A tablet stands on a post of aluminium tube, which grows from a horizontal tube of the same size. Both cut ends need their edges covered, and the post's end must also hold the tablet's clip.
- Tube: Ø55 outside, 2 mm wall, 6061.
- The clip has a Ø12 steel stem that reaches 15 mm below the post's finished top. A flat on it, 5 mm from its axis, sets the way the tablet faces.
- The post has a Ø5.5 hole in its side, 6 mm below the tube's end, for a screw toward that flat.
- A hand may lean on the tablet with 100 N, straight down.
- Customers touch both ends.
- The tablet must come off with one tool. 8,000 a year, for both places together.

One part serves both ends, which saves a second drawing and setup; on the horizontal tube the bore has no stem to fill it. Left open there, it would be a sharp-edged Ø12 hole that can catch a child's fingertip, on a tube that swings round with the robot's base. That end therefore gets a nylon plug for a Ø12 hole, bonded into the bore after welding. Its shank is ribbed, to grip the bore and leave room for the adhesive, and its domed Ø16 head covers the sharp edge too.

It is turned from 6061 bar, the tube's own alloy, so it can be welded in. A Ø50.6 spigot, 12 mm long, enters the Ø51 bore with 0.2 mm all round. A 3 mm head of Ø55 ends flush with the tube and rests on its end, so the 100 N goes straight into the wall. Its outer edge is rounded to 2.5 mm for the hands that touch it.

The Ø12 bore runs through all 15 mm and guides the stem over its whole length. An M5 thread enters from the side, 6 mm below the tube's end, in line with the hole in the post. Its screw presses on the stem's flat, so one key frees the tablet and the flat brings it back facing the same way.

CAD program (FreeCAD, mm):

```python
"""Tube bung."""

import FreeCAD as App
import Part
from FreeCAD import Vector

LEAD_IN = 0.5
BOOM_D = 55
BOOM_WALL = 2
BUNG_T = 3
BUNG_L = 12
STEM_D = 12
STEM_SCREW_Z = -6

r, spigot = BOOM_D / 2, BOOM_D / 2 - BOOM_WALL - 0.2

plug = Part.makeCylinder(spigot, BUNG_L, Vector(0, 0, -BUNG_L))
plug = plug.makeChamfer(LEAD_IN, [e for e in plug.Edges if e.CenterOfMass.z < 0.01 - BUNG_L])

flange = Part.makeCylinder(r, BUNG_T)
flange = flange.makeFillet(2.5, [e for e in flange.Edges if e.CenterOfMass.z > BUNG_T - 0.01])

part = plug.fuse(flange).removeSplitter()

# on the horizontal tube a nylon plug closes it
part = part.cut(Part.makeCylinder(STEM_D / 2, BUNG_L + BUNG_T + 2, Vector(0, 0, -BUNG_L - 1)))

# M5
part = part.cut(Part.makeCylinder(2.5, BOOM_D / 2 - BOOM_WALL, Vector(0, 0, STEM_SCREW_Z), Vector(1, 0, 0)))

result = part.removeSplitter()
Part.show(result)
```
